- Job: fixes a small stepper motor to an actuator's neck, once the neck itself is screwed on. The whole motor is turned in by hand.
- Datum: the motor's front face; positive away from the motor.
- Motor: 22 mm across, 21.4 at its front face, 6.97 mm pilot 1.5 high, two M1.6 holes 10 mm apart and 4 deep.
- Its screws: M1.6 x 6, heads 3 mm across and 1.6 high.
- Neck: 16 mm outside, ends at 2.5 mm; 14.3 mm pilot bore to 4.3 mm, then M14 x 0.5 to 9.5 mm.
- Coupling: 6 mm across, turns on the axis from 4.5 mm onward.
- Load: 100 N sideways, 39.5 mm behind the motor's face.
- Conducts motor heat to the neck.
- Air, up to 50 °C.
- 1,500 a year.

The motor's screws face forward and would be hidden by the neck, so this piece is bolted to the motor first and then screwed into the neck as a plug. 7075 aluminium conducts the heat and is strong enough for fine threads; nickel plating protects them. Thread, pilot, shoulder and motor bore are turned in one chucking for alignment.

A 14.27 mm pilot, 1.5 mm long, centres it in the neck. The M14 x 0.5 thread ahead of it only clamps. The 22 mm disc matches the motor and is the grip for tightening to 1.5 N m.

A slot 4 mm wide, milled across the front, makes room for the screw heads and leaves a 3 mm floor. The screws then reach 3 mm into the motor. With the side load along their line, the worse one sees 3,950 × 15.7/(5.7² + 15.7²) = 222 N, or 175 MPa. The 7 mm bore takes the motor's pilot and clears the coupling by 0.5 mm.

The model, in build123d:

```python
"""Motor adapter. It carries the motor and goes in last, so that a straight driver reaches the neck's screws. Gripped on its disc, it is tightened to 1.5 N m.

Z starts at its front end, inside the neck, and runs toward the motor, whose face is at Z = 8."""

from build123d import *

EDGE = 0.3  # lead-in chamfers
SLIP = 0.03  # clearance of a pilot, off the shaft
M1_6, M2, M2_5, M3, M4 = 1.6, 2, 2.5, 3, 4
CLEAR = {M1_6: 1.8, M2: 2.2, M2_5: 2.7, M3: 3.2, M4: 4.5}
NECK_D = 16
ADAPTER_DISC_T, ADAPTER_BLEND = 1.5, 1
ADAPTER_THREAD = 14
ADAPTER_L = 8
ADAPTER_RELIEF_D = 13.2
ADAPTER_RELIEF_W = 0.9
ADAPTER_PILOT_D, ADAPTER_PILOT_L, ADAPTER_FLOOR, ADAPTER_SLOT_W = 14.3, 1.5, 3, 4
ADAPTER_SHOULDER = ADAPTER_DISC_T + ADAPTER_BLEND
MOTOR_D = 22
PILOT_D = 7
MOTOR_PCD = 10
DOWN = (Align.CENTER, Align.CENTER, Align.MAX)


def half_section(*corners):
    """A sketch to revolve about Z, through (diameter, z) corners."""
    with BuildSketch(Plane.XZ) as section:
        with BuildLine():
            Polyline(*[(d / 2, z) for d, z in corners], close=True)
        make_face()
    return section.sketch


def stepped(start, *steps):
    """The half section of a stepped shaft or bore from z = start; each step is (diameter, z at its end)."""
    corners = [(0, start)]
    for d, z in steps:
        corners += [(d, corners[-1][1]), (d, z)]
    return half_section(*corners, (0, corners[-1][1]))


def rims(part, *places):
    """The circular edges about Z at each (diameter, z)."""
    circles = part.edges().filter_by(GeomType.CIRCLE)
    return [e for e in circles for d, z in places if abs(2 * e.radius - d) < 1e-4 and (e.arc_center - Vector(0, 0, z)).length < 1e-4]


def pair(span):
    return [(span / 2, 0), (-span / 2, 0)]


disc_z, shoulder_z, pilot_d = ADAPTER_L - ADAPTER_DISC_T, ADAPTER_L - ADAPTER_SHOULDER, ADAPTER_PILOT_D - SLIP
pilot_z = shoulder_z - ADAPTER_PILOT_L
with BuildPart() as adapter:
    revolve(stepped(0, (NECK_D, disc_z), (MOTOR_D, ADAPTER_L)))
    fillet(rims(adapter, (NECK_D, disc_z)), ADAPTER_BLEND)
    split(bisect_by=Plane.XY.offset(shoulder_z))
    revolve(stepped(0, (ADAPTER_THREAD, pilot_z - ADAPTER_RELIEF_W), (ADAPTER_RELIEF_D, pilot_z), (pilot_d, shoulder_z)))
    Hole(PILOT_D / 2)
    chamfer(rims(adapter, (ADAPTER_THREAD, 0), (PILOT_D, ADAPTER_L), (MOTOR_D, ADAPTER_L)), EDGE)
    with Locations(Plane.XY.offset(ADAPTER_L - ADAPTER_FLOOR)):
        Box(NECK_D, ADAPTER_SLOT_W, ADAPTER_L, align=DOWN, mode=Mode.SUBTRACT)  # room for the motor screws' heads
        with Locations(*pair(MOTOR_PCD)):
            Hole(CLEAR[M1_6] / 2)

result = adapter.part
```
